- Stiffens the floor of a battery box where a hold-down bolt pulls on it.
- The floor is 2.5 mm steel sheet, 283 mm deep from door to back. Datum: its middle.
- An M8 bolt comes up through the floor 186 mm to the side of the datum, midway in depth. Its head is below the floor.
- A rubber battery locator ends 174 mm from the datum, and the box wall begins at 207 mm; the part lies between them.
- At the door edge a 6 mm thick tab for the door's screw stands on the floor, from 177 mm out to the wall.
- Each bolt holds down one 19 kg battery, about 190 N.
- Battery compartment, possible acid traces.
- 200 a year, four to a cart.

A single bolt would dish thin sheet, so its pull has to be spread over the depth of the floor. A flat strap does that: S235, 270 × 22 × 6 mm, laser-cut, welded down and painted with the box.

The width comes from the gap. Centred on the bolt, the strap runs from 175 to 197 mm, so it clears the rubber by 1 mm and leaves 10 mm to the wall for a weld. Its length stops 6.5 mm short of the floor's edge at each end. At the door that clears the 6 mm tab by 0.5 mm, so no weld goes across that end.

Even if the strap had to span its full length alone, 190 N in the middle would give 190 × 270/4 = 12,800 N mm. On a modulus of 22 × 6²/6 = 132 mm³ that is 97 MPa, and the hole's 13 mm of remaining width would bring it to about 164 MPa, still below the 235 MPa yield, but for the battery's weight alone. The strap alone would yield at 190 × 235/164 = 272 N, which an M8 nut reaches at about 0.2 × 8 × 272 = 435 N mm, or 0.4 N m. So use a lock nut, which holds without preload, and stop it as soon as the battery has no play. One 9 mm hole in the middle passes the bolt.

The part in CadQuery (millimetres):

```python
"""Floor strap."""

import cadquery as cq

NEST = (270, 348, 5)
FLOOR_STRAP_W = 22
STRAP_T = 6
CLEAR = {3: 3.4, 4: 4.5, 5: 5.5, 6: 6.6, 8: 9, 10: 11, 12: 13.5, 16: 17.5}


def make_floor_strap():
    """Spreads a clamp bolt's pull along the floor of the box.

    Origin on top of the floor at the bolt's axis, 186 mm to the side of the floor's middle; x runs along the floor's depth.
    """
    return (
        cq.Workplane("XY")
        .rect(NEST[0], FLOOR_STRAP_W)
        .circle(CLEAR[8] / 2)
        .extrude(STRAP_T)
    )


result = make_floor_strap()
```
